This housing holds the motor and the thrust bearings of a ball screw in an exoskeleton's joint drive, and passes up to 7.1 kN along the screw, either way, into a slot 28 mm wide whose walls have two M5 screws each, 17 mm either side of the axis. From its foot, two 10 x 26 x 8 bearings lie at 2 to 18 mm, an M28 x 1 ring that clamps them at 18 to 24, a 50 mm stator at 29 to 54 with only 0.6 mm of air gap, and a 50 mm cap spigot from 59 up to the cap's shoulder at 66, held by three radial M3 screws at 62.5. The screws in the slot stand at 8 mm, a key must reach the rotor hub at 40 before the stator goes in, three motor pins at 3.2 mm pitch pass 20.8 mm off the axis, on the side where a notch for their plug, 16 mm wide, opens the slot's wall from 6 mm up, and the surrounding cover leaves 61 mm; 400 a year.

A 0.6 mm air gap decides the layout. Bearing seat, thread and stator bore all open toward the same end, so they are turned in one chucking and share an axis. I use 7075 because the foot is thin.

The outside is 56 mm, which leaves a 3 mm wall round the stator. A lip 2 mm thick stops the bearings at the foot: 7.1 kN over pi x 26 x 2 = 163 mm² is 43 MPa in shear. The retaining ring takes the other direction.

The lowest 16 mm are milled to a tang of 44 x 28 mm that fits the slot. Only 1 mm remains beside the bearing seat there. The slot's walls back it, except at the notch for the motor's plug. There the thrust spreads the bearing's outer ring with a hoop pull of 7.1 / (2 pi x tan 40°) = 1.35 kN; if 1 x 8 mm of wall took all of it, that would be about 170 MPa, roughly a third of 7075's yield strength. Four M5 screws share the thrust at 1.8 kN each.

A slot of 12.2 x 5.8 mm passes the motor pins, and a 6.5 mm hole at 40 mm admits the key.

The model, in CadQuery:

```python
"""Motor can."""

import cadquery as cq

CLEAR = {2: 2.4, 2.5: 2.9, 3: 3.4, 4: 4.5, 5: 5.5, 6: 6.6}  # ISO 273
ROOM_HALF = 14
CAN_D, CAN_FLOOR, CAN_TOP = 56, 24, 66
TANG_HALF, TANG_HEIGHT, TANG_BOLT = 22, 16, 17
THRUST_BEARING, THRUST_AT = (10, 26, 8), (2, 10)  # 7000 B, back to back
RETAINER_D = 28
RETAINER_AT = 18
STATOR_D = 50
STATOR_AT = 29
HUB_SCREW = 40
PINS_AT = 20.8
PIN_PITCH = 3.2
END_CAP_SCREW = 62.5
END_CAP_ANGLES = (90, 210, 330)


def motor_can_blank():
    r, seat, lip = CAN_D / 2, THRUST_BEARING[1] / 2, THRUST_BEARING[1] / 2 - 1.5
    return (
        cq.Workplane("XZ")
        .polyline([
            (lip, 0), (r, 0), (r, CAN_TOP), (STATOR_D / 2 + 0.5, CAN_TOP), (STATOR_D / 2, CAN_TOP - 0.5),
            (STATOR_D / 2, STATOR_AT), (STATOR_D / 2 - 1, STATOR_AT), (STATOR_D / 2 - 1, CAN_FLOOR),
            (RETAINER_D / 2, CAN_FLOOR), (RETAINER_D / 2, RETAINER_AT - 0.5), (seat, RETAINER_AT - 0.5),
            (seat, THRUST_AT[0]), (lip, THRUST_AT[0]),
        ])
        .close()
        .revolve(360, (0, 0, 0), (0, 1, 0))
    )


def radial(d, z, angle):
    """A cylinder from the z axis outward at that angle round z."""
    return (
        cq.Workplane("YZ")
        .center(0, z)
        .circle(d / 2)
        .extrude(CAN_D)
        .rotate((0, 0, 0), (0, 0, 1), angle)
    )


around_tang = (
    cq.Workplane("XY")
    .circle(CAN_D / 2 + 1)
    .rect(2 * TANG_HALF, 2 * ROOM_HALF)
    .extrude(TANG_HEIGHT)
)
stator_pins = (
    cq.Workplane("XY", origin=(0, -PINS_AT, TANG_HEIGHT))
    .slot2D(2 * PIN_PITCH + 5.8, 5.8)
    .extrude(CAN_FLOOR - TANG_HEIGHT)
)
tang_bolts = (
    cq.Workplane("ZX")
    .pushPoints([(TANG_HEIGHT / 2, s * TANG_BOLT) for s in (-1, 1)])
    .circle(5 / 2)
    .extrude(ROOM_HALF, both=True)
)

can = (
    motor_can_blank()
    .cut(around_tang)
    .cut(stator_pins)
    .cut(tang_bolts)
    .cut(radial(6.5, HUB_SCREW, 90))  # lets the key reach the hub's set screw
)
for angle in END_CAP_ANGLES:
    can = can.cut(radial(CLEAR[3], END_CAP_SCREW, angle))

result = can
```
